Four tie rods hold the air cylinders of a bellows pump between its two end heads. Each pulls with 1.6 kN.

A rod passes through a 9 mm hole in each head. The outer seats around these holes are 258 mm apart. On each seat lie a 1.6 mm washer and five disc springs of 8.2 mm bore, which are 5.5 mm high in all when tightened. An M8 cap nut with 9.6 mm of usable thread closes each end.

The clamped stack contains PTFE, which creeps about 0.6 mm shorter; the nuts are then tightened again and must not bottom on the rod. Between the heads a loose plastic sleeve of 8.5 mm bore covers the rod, but some acid fumes will reach it. Surroundings are at 0 to 40 °C. We use 4,000 rods a year.

With a nut at each end the rod needs no head, so it is plain 8 mm bar in stainless 304, sawn to length and threaded M8 at both ends. How long the steel stands up to the fumes that get past the sleeve is to be tested.

- **Diameter:** 8 mm fills the springs' 8.2 mm bore and keeps them centred. In the thread's core the load gives 1,600 N / 32.8 mm² = 49 MPa.
- **Length:** washers and springs put the nuts' seats 258 + 2 × 7.1 = 272.2 mm apart. At 286 mm the rod enters each nut by 6.9 mm. That leaves 2.7 mm of free thread in each nut, far more than 0.6 mm of creep takes up.
- **Stretch:** the rod stretches by only 1,600 × 272 / (50.3 × 193,000) = 0.045 mm. It cannot follow the creep itself, so that is left to the disc springs.
- **Ends:** 1 mm chamfers start the nuts.

The model, in CadQuery:

```python
"""Tie rod."""

import cadquery as cq

EDGE = 0.5
TIE_D = 8
TIE_L = 286

result = (
    cq.Workplane("XY")
    .circle(TIE_D / 2)
    .extrude(TIE_L)
    .faces("<Z or >Z")
    .edges()
    .chamfer(2 * EDGE)
)
```
